A 440 g battery pack hangs under an equipment tray inside a sealed tube. This part supports the pack's rear end; another support holds the front.

Datum: the tube's axis and the pack's rear face.
- Tube bore 86 mm.
- Tray underside 9 mm below the axis. Two 3.2 mm holes in it, 66.8 mm apart, lie 8 mm forward of the pack's rear face; screws come from above.
- Pack 57 mm wide and 20 mm high, with 6 mm rounded edges. A soft 2 mm heat pad above it must be held at 1.7 mm.
- The part must stop the pack moving aft when the vehicle stands on its tail (4.3 N).
- Screw heads behind leave 12 mm free aft of the pack.
- Dry air, warmed by the battery. 120 a year.

The space is a segment of a circle with a rectangular pack in it, which suits one printed nylon piece better than bent sheet. PA12 also insulates the pack.

The outside follows the tube at 42.7 mm radius, 0.3 mm clear, and ends flat against the tray. The pocket is 58 mm wide, for 0.5 mm of play each side. Its floor lies 30.7 mm below the axis: 9 for the tray, 1.7 for the squeezed pad and 20 for the pack. So tightening the screws sets the pad's thickness without a gauge.

A 2.5 mm end wall stops the pack with 0.5 mm of play. The cradle is 17 mm long and reaches 14 mm under the pack, enough to take the two screws beside it. These are thread-forming 2.9 mm screws in 2.3 mm holes, so no inserts are needed.

Below the 3 mm floor the piece is hollow and open at the front, which saves mass and lets loose powder out.

The model, in CadQuery:

```python
"""Rear cradle. x runs forward from its own rear face, 3 mm aft of the pack's; z runs up from the tube's axis."""

import cadquery as cq

SIDES = (-1, 1)
PILOT = {2.2: 1.75, 2.9: 2.3}  # for thread-forming screws
TRAY_Z = -9
PACK = (200, 57, 20)
PACK_PLAY = 0.5
PAD = (150, 30, 2)
PAD_SQUEEZE = 0.15
PACK_TOP = TRAY_Z - PAD[2] * (1 - PAD_SQUEEZE)
CRADLE_R, CRADLE_WALL, CRADLE_L, CRADLE_SCREW = 42.7, 3, 17, (11, 33.4)


def block_below(width, top):
    return (
        cq.Workplane("XY", origin=(0, 0, -50))
        .box(CRADLE_L, width, top + 50, centered=(False, True, False))
    )


body = (
    cq.Workplane("YZ")
    .circle(CRADLE_R)
    .extrude(CRADLE_L)
    .edges("%CIRCLE")
    .chamfer(0.6)
    .intersect(block_below(100, TRAY_Z))
)

pack = (
    cq.Workplane("YZ", origin=(CRADLE_WALL - PACK_PLAY, 0, PACK_TOP))
    .rect(PACK[1] + 2 * PACK_PLAY, 2 * PACK[2])
    .extrude(CRADLE_L)
    .edges("|X")
    .fillet(5)
)

hollow = (
    cq.Workplane("YZ", origin=(CRADLE_WALL, 0, -8))
    .circle(30)
    .extrude(CRADLE_L - CRADLE_WALL)
    .intersect(block_below(32, PACK_TOP - PACK[2] - 3))
)

screws = (
    cq.Workplane("XY", origin=(0, 0, TRAY_Z))
    .pushPoints([(CRADLE_SCREW[0], s * CRADLE_SCREW[1]) for s in SIDES])
    .circle(PILOT[2.9] / 2)
    .extrude(-9)
)

result = body.cut(pack).cut(hollow).cut(screws)
```
